A flooded robotic pool cleaner must weigh almost nothing under water and right itself, and for that each end of its hull needs at least 2.3 N of lift, counted before the part's own weight, as high up as there is room; 40,000 a year, down to 2.5 m of chlorinated water. The part stands on a level shelf and may fill the space from 156 to 189 mm from the hull's middle, 85 mm to each side of the centre line and up to 64 mm above the shelf (61 mm beyond 186 mm out, where the hollow for a hand in the hull's tail comes down), but two bosses 8 mm across and 13 mm high stand on the shelf 186 mm out and 10 mm to each side.

Lift is volume: 2.3 N takes 0.235 litres. A foam block of 160 × 62 × 28 mm, less an arch, gives about 0.26 litres, or 2.6 N. It must be a stiff closed-cell foam, such as EPS of 30 g/l, which has no cavity that could leak and fill. Open cells would flood, and the 0.25 bar at 2.5 m could squeeze a soft foam by a fifth, to about 2.0 N, which is too little.

- The block is wide and tall rather than deep, because the space is only 33 mm deep.
- The arch is 32 mm wide and 18 mm high. It passes over both bosses with room to spare, so the feet stand flat on the shelf and can be glued there.
- The upper corners are rounded by 4 mm.

The sides taper by 0.7° along the hull's length, and the mould parts at the larger face. That way the arch and the outline come from one plain cavity.

The part in FreeCAD (millimetres):

```python
"""Buoyancy block.

x is the distance from the hull's middle and y from its centre line; the shelf's top lies at z = 100.
The feet start 0.3 below that at the inner face, as the taper lifts their undersides by 0.34 on the way to the outer one."""

import math
import FreeCAD as App
import Part
from FreeCAD import Vector

WALL = 3
SHELF = 97
ARCH_X = (158, 186)
ARCH_SIZE = (80, 162)


def tan(degrees):
    return math.tan(math.radians(degrees))


def rounded(x, y, z, r):
    """Start, middle and end of the arc that rounds an upper corner on the +y side."""
    m = r * (1 - math.sqrt(0.5))
    return [Vector(x, y - r, z), Vector(x, y - m, z - m), Vector(x, y, z - r)]


def sketch(x, by):
    """The arch's outline at x, moved inward."""
    half = [
        rounded(x, 16 + by, 118 + by, 4 + by),
        [Vector(x, 16 + by, foot + by)],
        [Vector(x, wide - by, foot + by)],
        rounded(x, wide - by, top - by, 4 - by)[::-1],
    ]
    spans = half + [[Vector(p.x, -p.y, p.z) for p in span[::-1]] for span in half[::-1]]
    edges = []
    for span, after in zip(spans, spans[1:] + spans[:1]):
        if len(span) > 1:
            edges.append(Part.Arc(*span).toShape())
        edges.append(Part.LineSegment(span[-1], after[0]).toShape())
    return Part.Wire(edges)


foot, (wide, top) = SHELF + WALL - 0.3, ARCH_SIZE  # an arch over the two bosses on the shelf
root, tip = ARCH_X
foam = Part.makeLoft([sketch(root, 0), sketch(tip, (tip - root) * tan(0.7))], True, True)

result = foam
Part.show(result)
```
